This little shaft links two belt stages in a robot's wrist drive. 300 are needed a year. Everything on it is bought, with fixed bores. Heights in mm from the lower bearing's underside:

- 0 to 5: ball bearing, bore 5.
- 6 to 17: small pulley, bore 6 H7.
- 18 to 23: ball bearing, bore 6.
- 24.5 to 32.5: large pulley, bore 5 H7.

Requirements:
- Carry 1.13 N m between the pulleys, in both directions, with no play.
- Withstand 170 N of belt pull at the small pulley, midway between bearings 18 mm apart, and 28 N the opposite way at the large pulley, 8 mm beyond the middle of the upper bearing.
- Fix the height of every piece.
- Run for years without attention: a loose pulley would lose the wrist's position.

A key or set screw would cut into a shaft only 5 or 6 mm thick, and could work loose as the torque reverses. Both pulleys are therefore pressed on. Their seats are ground to u6, up to 0.031 mm over the nominal size; the bearing seats are only 0.004 mm over.

The shaft is turned from 16MnCr5, case-hardened and ground on its seats. The hard surface keeps its size when the pulleys are pressed on, and the core stays tough.

Steps set the heights. A collar 8 mm across and 1 mm thick separates small pulley and upper bearing. The lower bearing meets the step from 5 to 6 mm, and the large pulley rests on the step at 24.5 mm. Every piece goes on from the nearer end.

Torsion in the 5 mm end is 16 × 1,130 / (π × 5³) = 46 MPa. Bending at the small pulley, where the two pulls add up, is (170 × 18 / 4 + 28 × 8 / 2) / 21.2 = 41 MPa. Both are low for this steel.

The part in build123d (millimetres):

```python
"""Layshaft. The lower bearing's underside lies at z = 11."""

from build123d import *

LAY_PRESS = 0.031  # u6, on the ground seat under a pulley's H7 bore
JOURNAL_FIT = 0.004  # k5, under a bearing's inner ring
ARM2_LEDGE = 9.5
FAST_PULLEY_Z = (35.5, 43.5)
WRIST_PULLEY_Z = (17, 28)
LAY_BEARING, BRIDGE_BEARING = (5, 11, 5), (6, 13, 5)  # 685 and 686
FOOT_H = 6.5
LAY_ROOF = (29, 35)


def turned(*corners):
    """Revolves a half section about z. Each corner is (diameter, z), with its chamfer as a third size."""
    points = []
    for k, corner in enumerate(corners):
        before, here, after = (Vector(c[0] / 2, c[1]) for c in (corners[k - 1], corner, corners[(k + 1) % len(corners)]))
        points += [here + (p - here).normalized() * corner[2] for p in (before, after)] if len(corner) > 2 else [here]
    revolve(Plane.XZ * Face(Wire.make_polygon(points)), Axis.Z)


FOOT_TOP = ARM2_LEDGE + FOOT_H
LAY_FOOT = FOOT_TOP - LAY_BEARING[2]

(lower, upper), (z0, z1), c = (LAY_BEARING[0], BRIDGE_BEARING[0]), FAST_PULLEY_Z, 0.15
with BuildPart() as part:
    turned((0, LAY_FOOT), (lower + JOURNAL_FIT, LAY_FOOT, 0.3), (lower + JOURNAL_FIT, FOOT_TOP), (upper + LAY_PRESS, FOOT_TOP, c), (upper + LAY_PRESS, WRIST_PULLEY_Z[1]), (upper + 2, WRIST_PULLEY_Z[1]),
           (upper + 2, LAY_ROOF[0]), (upper + JOURNAL_FIT, LAY_ROOF[0]), (upper + JOURNAL_FIT, z0, c), (lower + LAY_PRESS, z0), (lower + LAY_PRESS, z1, 0.3), (0, z1))

result = part.part
```
